In each pole of a 600 V breaker, 100 A must pass from the cable lug to the fixed contact. Design the conductor between them, for at most 3.5 A/mm²; 6,000 a year.

It lies on the flat floor of a moulded case. Distances run from the lug bolt's axis toward the contact.

- The lug, 22 long and 24 wide, stands on the conductor. Its M6 bolt comes from below.
- An M4 insert in the floor is at 16.
- An insulating wall stands on the conductor from 11.2 to 14.6.
- The passage from 10 to 22 is 20.5 wide at the floor.
- The fixed contact, 12 x 12, is brazed on top with its centre at 45. A steel arc runner, 20 wide, is brazed on from 25 to 45.

The moving contact presses down with 23 N, and the floor backs the conductor. Arcs burn above the contact end.

A straight, flat bar joins lug and contact by the shortest way. It is ETP copper strip, 20 x 5, blanked and pierced, which suits 6,000 a year of so plain a shape. Silver plating keeps the bolted joint's resistance low.

The width of 20 passes the 20.5 gap and matches the arc runner. The smallest section is at the lug bolt's 6.6 hole: 100 / (13.4 x 5) = 1.5 A/mm², well under the limit, so the bar adds little heat.

The bar starts 10 behind the bolt, 1 inside the lug's end. It ends at 51.5, just 0.5 past the fixed contact.

An M4 screw at 16 holds it to the floor. The insulating wall stands partly over that screw, so the head has to lie below the surface. The hole is countersunk to 9.6, which still leaves about 2.4 of full copper under the head.

The model, in OpenSCAD:

```openscad
// Line bar. X = 0 is the middle of the breaker: the lug bolt's axis is at X = -113, and the contact lies from there toward +X. Z = 0 is the bar's underside.

$fn = 96;
eps = 0.01;

CLEAR_M4 = 4.5;
CLEAR_M6 = 6.6;
LUG_X = 113;
BAR_T = 5;
BAR_W = 20;
BAR_END = 123;
LINE_BAR_END = -61.5;
BAR_SCREW_X = 97;
BAR_SINK = 9.6;
SINK_DEPTH = 3;
CORNER_R = 2.5;

module block(xs, ys, ends, r) {
    translate([xs[0], ys[0], ends[0]])
        linear_extrude(ends[1] - ends[0])
            offset(r) offset(delta = -r)
                square([xs[1] - xs[0], ys[1] - ys[0]]);
}

// For the lug's bolt, and for the sunk screw that holds the bar beside the lug.
module bar_holes(end) {
    translate([end * LUG_X, 0, -eps])
        cylinder(d = CLEAR_M6, h = BAR_T + 2 * eps);
    translate([end * BAR_SCREW_X, 0, -eps])
        cylinder(d = CLEAR_M4, h = BAR_T + 2 * eps);
    translate([end * BAR_SCREW_X, 0, BAR_T - SINK_DEPTH])
        cylinder(r1 = BAR_SINK / 2 - SINK_DEPTH, r2 = BAR_SINK / 2 + eps, h = SINK_DEPTH + eps);
}

difference() {
    block([-BAR_END, LINE_BAR_END], [-BAR_W / 2, BAR_W / 2], [0, BAR_T], r = CORNER_R);
    bar_holes(-1);
}
```
